In a pull starter, a flat spiral spring lies between the housing's back and the rope pulley. It needs a holder that keeps it coiled during assembly, and when the pulley is lifted off.

Heights are from the plane on which the spring slides:
- Spring: strip 8 mm high, coil 52 mm across. Its outer end is a hook of 1.25 mm inside radius that needs an edge to grip; torque up to 0.12 N m.
- Housing: round well of 60 mm, floor at -1 mm. Twelve ribs, 1.7 mm wide, rise to 0 and reach a radius of 25.5 mm, at 15°, 45°, 75° and so on.
- Three ledges at 30°, 150° and 270°, inner radius 28 mm, undersides at -0.85 mm, open below: each lies over a window through the floor, 6.2 mm wide and from 26.1 to 29.1 mm in radius.
- Pulley: underside at +10.5 mm; its 18.4 mm hub passes through.
- No separate fasteners. Grease, up to 80 °C; 40,000 a year.

The holder is an upturned cup: its 1.2 mm floor faces the pulley and leaves 0.4 mm over the strip. That puts its top at 9.6 mm, 0.9 mm below the pulley. A 20.5 mm hole passes the hub.

The wall is open over 7° so that the spring's hook can grip its edge. Three legs snap under the ledges and also stop the cup from turning. Each is 1 mm thick and slit free of the wall, with a barb 9.4 mm from its root that catches by 0.45 mm. Bending it that far strains the root by 1.5 x 1 x 0.45 / 9.4² = 0.8%, which glass-filled nylon 6 accepts.

Between the legs, three lips reach 4.5 mm under the coil and hold it in. They lie at 90°, 210° and 330°, between the housing's ribs. A window in the floor over each lip lets a plain two-plate injection mould form it without slides.

The part in CadQuery (millimetres):

```python
"""Spring cup."""

from math import asin, cos, degrees, radians, sin, sqrt, tan
import cadquery as cq

DRAFT, FINE_DRAFT = 1, 0.6
WELL_R = 30
FLOOR, RIB_TOP = -34, -33  # the housing's, from its mounting face: the cup stands on the floor's rim, the spring slides on the ribs (the brief's zero)
CATCH_R = 28
STRIP_WIDTH = 8
CUP_R, CUP_WALL, CUP_FLOOR, CUP_HOLE, CUP_DRAFT = 26, 1.5, 1.2, 20.5, 2.2
CUP_TOP = RIB_TOP + STRIP_WIDTH + 0.4 + CUP_FLOOR
CUP_HEIGHT = CUP_TOP - FLOOR
LEGS, LEG_ANGLE, LEG_WIDTH, LEG_THICK, LEG_SLIT, BARB, BARB_LENGTH = 3, 30, 6, 1, 1.3, 0.45, 1.6
LIP_R, LIP_WIDTH = 21.5, 6.5  # lips between the legs keep the coil in


def lean(height, angle=DRAFT):
    return height * tan(radians(angle))


def polar(r, angle):
    return r * cos(radians(angle)), r * sin(radians(angle))


def sector(inner, outer, start, end, z, inset, corner):
    """A ring sector's outline with round corners, drawn in by inset on all sides."""
    inner, outer = inner + inset, outer - inset
    a, b = (degrees(asin(inset / r)) for r in (inner, outer))
    middle = (start + end) / 2
    wire = (
        cq.Workplane("XY", origin=(0, 0, z))
        .moveTo(*polar(inner, start + a))
        .lineTo(*polar(outer, start + b))
        .threePointArc(polar(outer, middle), polar(outer, end - b))
        .lineTo(*polar(inner, end - a))
        .threePointArc(polar(inner, middle), polar(inner, start + a))
        .close()
        .val()
    )
    return wire.fillet2D(corner - inset, wire.Vertices())


def window_outline(z, grow):
    r, y = CUP_R + 0.1 + grow, LIP_WIDTH / 2 + grow
    x = sqrt(r**2 - y**2)
    return (
        cq.Workplane("XY", origin=(0, 0, z))
        .moveTo(LIP_R - grow, -y)
        .lineTo(x, -y)
        .threePointArc((r, 0), (x, y))
        .lineTo(LIP_R - grow, y)
        .close()
        .val()
    )


def cup_windows():
    """The openings in the cup's floor over its lips."""
    height = CUP_TOP - RIB_TOP
    window = cq.Workplane(
        obj=cq.Solid.makeLoft([window_outline(-height, 0), window_outline(0, lean(height, CUP_DRAFT))], True)
    )
    return [
        window.rotate((0, 0, 0), (0, 0, 1), LEG_ANGLE + (180 + 360 * i) / LEGS)
        for i in range(LEGS)
    ]


def cup_outside():
    root = CUP_R + CUP_WALL
    return cq.Workplane(
        obj=cq.Solid.makeCone(root + lean(CUP_HEIGHT, CUP_DRAFT), root, CUP_HEIGHT, cq.Vector(0, 0, -CUP_HEIGHT))
    )


def make_spring_cup():
    # its floor, at z = 0, faces the pulley; the legs snap into the housing, and would stand in the pulley's way if it lay upside down
    root = CUP_R + CUP_WALL
    rim = root + lean(CUP_HEIGHT, CUP_DRAFT)
    tip = -CUP_HEIGHT - BARB_LENGTH
    leg_blanks = (
        cq.Workplane("XY")
        .polarArray(root, LEG_ANGLE, 360, LEGS)
        .rect(LEG_WIDTH, LEG_WIDTH)
        .extrude(tip, taper=FINE_DRAFT)
    )
    legs = (
        cq.Workplane("XZ")
        .polyline([
            (root - LEG_THICK, 0),
            (root, 0),
            (rim, -CUP_HEIGHT),
            (CATCH_R + BARB, -CUP_HEIGHT),
            (CATCH_R + BARB, -CUP_HEIGHT - 0.4),
            (rim - 0.2, tip),
            (rim - LEG_THICK + 0.05, tip),
        ])
        .close()
        .revolve(360, (0, 0, 0), (0, 1, 0))
        .intersect(leg_blanks)
    )

    floor = cq.Workplane("XY").circle(WELL_R).circle(CUP_HOLE / 2).extrude(-CUP_FLOOR)

    # the wall is open for the spring's outer hook, and slit beside the legs
    wall_height = CUP_HEIGHT - CUP_FLOOR
    slits = (
        cq.Workplane("XY", origin=(0, 0, -CUP_FLOOR))
        .polarArray(root, LEG_ANGLE, 360, LEGS)
        .rect(2 * LEG_WIDTH, LEG_WIDTH + 2 * LEG_SLIT)
        .extrude(-wall_height, taper=-FINE_DRAFT)
    )
    wall = cq.Workplane(
        obj=cq.Solid.makeLoft(
            [
                sector(CUP_R, WELL_R, -2, 351, -CUP_FLOOR, 0, 0.9),
                sector(CUP_R, WELL_R, -2, 351, -CUP_HEIGHT, lean(wall_height, FINE_DRAFT), 0.9),
            ],
            True,
        )
    ).cut(slits)

    lips = (
        cq.Workplane("XY", origin=(0, 0, RIB_TOP - CUP_TOP))
        .polarArray((LIP_R + WELL_R) / 2, LEG_ANGLE + 180 / LEGS, 360, LEGS)
        .rect(WELL_R - LIP_R, LIP_WIDTH)
        .extrude(FLOOR - RIB_TOP)
    )

    cup = floor.union(wall).union(lips).intersect(cup_outside())
    for window in cup_windows():
        cup = cup.cut(window)
    return cup.union(legs)


result = make_spring_cup()
```
